Carries the electrical equipment of a spraying machine. It is fitted out on the bench, then mounted upright. All positions are from its middle (along, up), in mm.

- Supports: four M6 points at (±285, ±220), 20 mm off a painted wall, which gives no earth. The back can't be reached afterwards.
- It enters through a 648 × 480 doorway.
- M4 fixings, in pairs along the plate:
  - mains filter: 78 apart at (190, 150)
  - two motor drives: 90 apart at (60, 10) and (190, 10)
  - motor supply: 229 apart at (−100, −150)
  - control supply: 113 apart at (120, −150)
  - device rail: 280 apart at (−50, 150)
- Circuit board around (−130, 10): six M3 posts, at (±70, ±40) and (0, ±28) from there.
- Load: about 3 kg of devices.
- The metal cases should earth through the plate. The terminal strip on the device rail has an earth terminal, wired to the cabinet. Dry, closed compartment. 200 a year.

The metal device cases should earth through their mountings, so the plate stays unpainted. Galvanised steel conducts at every screw and needs no further finish in a dry compartment.

Only the two rail screws link the plate to the earth terminal, and with the rail off, the plate and the cases on it lose that earth. The plate therefore has an earth point of its own: an M6 stud, pressed into a 6 mm hole at (250, −150), with its own lead to the cabinet's earth. The stud points forward, so the lead is fitted from the front.

The doorway limits the size. At 620 × 470 mm with 5 mm corner radii, the plate passes with 5 mm above and below and still holds the supports at (±285, ±220).

Nobody can hold a nut behind it once it is mounted. Every device thread is therefore a self-clinching part pressed in beforehand: twelve M4 nuts in 5.4 mm holes and six M3 standoffs in 4.2 mm holes. A device can then be changed from the front with a hex key.

The sheet is 2.5 mm thick and flat. It weighs under 6 kg and carries about 3 kg, hanging upright from four 6.6 mm holes, so it needs no folded edges. Laser cutting makes the outline and all 23 holes in one pass.

The model, in CadQuery:

```python
"""Electrical plate. Drawn lying: x runs along it, y is up, and the devices stand on the face at z = 0."""

import cadquery as cq

CLEAR = {3: 3.4, 4: 4.5, 5: 5.5, 6: 6.6, 8: 9}
CLINCH_HOLE = {3: 4.2, 4: 5.4, 5: 6.4}
PLATE_T = 2.5
PLATE = (620, 470)
PLATE_HOLES = (570, 440)
DIN_AT = (-50, 150)
DIN_L = 300
ON_PLATE = {"Mains filter": ([(190, 150)], (64, 50, 30)), "Motor drive": ([(60, 10), (190, 10)], (76, 110, 34)), "Motor supply": ([(-100, -150)], (215, 115, 30)), "Control supply": ([(120, -150)], (99, 97, 30))}
LUG = 7
BOARD_AT = (-130, 10)
BOARD_HOLES = (140, 80)
BOARD_MIDDLE = 56
PLATE_EARTH = (250, -150)


def about(size, middle=0):
    return (middle - size / 2, middle + size / 2)


def corners(sizes, middle=(0, 0)):
    return [(x, y) for x in about(sizes[0], middle[0]) for y in about(sizes[1], middle[1])]


def pair(distance, middle=(0, 0)):
    return [(x, middle[1]) for x in about(distance, middle[0])]


DEVICE_SCREWS = [spot for spots, size in ON_PLATE.values() for at in spots for spot in pair(size[0] + 2 * LUG, at)]
BOARD_POSTS = corners(BOARD_HOLES) + [(0, y) for y in about(BOARD_MIDDLE)]
BOARD_SCREWS = [(BOARD_AT[0] + x, BOARD_AT[1] + y) for x, y in BOARD_POSTS]
DIN_SCREWS = pair(DIN_L - 20, DIN_AT)

plate = (
    cq.Workplane("XY")
    .rect(*PLATE)
    .extrude(-PLATE_T)
    .edges("|Z")
    .fillet(5)
    .pushPoints(corners(PLATE_HOLES))
    .hole(CLEAR[6])
    .pushPoints(DEVICE_SCREWS + DIN_SCREWS)
    .hole(CLINCH_HOLE[4])
    .pushPoints(BOARD_SCREWS)
    .hole(CLINCH_HOLE[3])
    .pushPoints([PLATE_EARTH])
    .hole(6)  # for a pressed-in M6 earth stud
)

result = plate
```
